The pitch axis of a robot's ankle: this pin joins a steel cross, which carries the foot, to the two shin plates.
- The cross is a block 30.7 mm wide with a bore of 12.02 mm. It is already between the plates when the pin goes in from the side.
- In each plate is a full-complement needle bush for a 12 mm shaft. The bushes reach from 17 to 27 mm either side of the middle, and their needles run directly on the pin.
- An M5 set screw in the cross, square to the pin and at its middle, must keep it from sliding or turning.
- In a hard landing each end carries about 3.3 kN: half of the 2200 N and of two rods that pull with 2.2 kN each.
- The foot swings 85° in all. Four pins a year.

Needles without an inner ring need a hard, ground raceway, so I turn the pin from 16MnCr5, case-harden it and grind it to 12 mm. But for one groove it is a plain diameter from end to end; a shoulder would stop it from sliding in through bush and cross. Its length is 54 mm, level with the bushes' outer ends, and 0.5 mm chamfers lead it past the needles.

A set screw on the running surface would raise a burr and jam the pin at the next service. It bears instead in a groove, 10 mm in diameter and 5.4 mm wide, which also holds the pin endways with 0.4 mm of play round an M5 screw.

The bush's middle lies 6.65 mm outside the cross. Bending there is 3.3 kN × 6.65 mm = 22 N·m on 170 mm³, or 129 MPa. Inside the block the bending goes on rising, since the pin is loose there. With the load spread evenly along the bore, the groove at the middle gets 3.3 kN × (22 − 7.7) mm = 47 N·m on 98 mm³, or 480 MPa. The core yields at about 600 MPa, so the pin holds, but with little to spare.

Sharp corners in the groove would raise the stress there about threefold at every hard landing. I give them a radius of 0.5 mm, which the chamfered point of an M5 set screw clears. The stress still rises a little over twofold, to some 1000 MPa, but only at the surface, where the case is hard enough to bear it.

The part in CadQuery (millimetres):

```python
"""Ankle pin. Hardened, and ground to h6 for the shin's needle bushes; the set screw bears in its groove."""

import cadquery as cq

LEAD_IN = 0.5
ANKLE_GAP = 17
ANKLE_BOSS = 10
ANKLE_BUSH = (12, 16, 10)  # HN1210
PIN_GROOVE = (10, 5.4, 0.5)  # diameter, width and corner radius

journal, end, (groove, width, corner) = ANKLE_BUSH[0], ANKLE_GAP + ANKLE_BOSS, PIN_GROOVE
pin = (
    cq.Workplane("XZ")
    .polyline([
        (0, -end),
        (journal / 2 - LEAD_IN, -end),
        (journal / 2, -end + LEAD_IN),
        (journal / 2, -width / 2),
        (groove / 2, -width / 2),
        (groove / 2, width / 2),
        (journal / 2, width / 2),
        (journal / 2, end - LEAD_IN),
        (journal / 2 - LEAD_IN, end),
        (0, end),
    ])
    .close()
    .revolve(360, (0, 0), (0, 1))
    .edges(cq.selectors.RadiusNthSelector(0))
    .fillet(corner)
)

result = pin
```
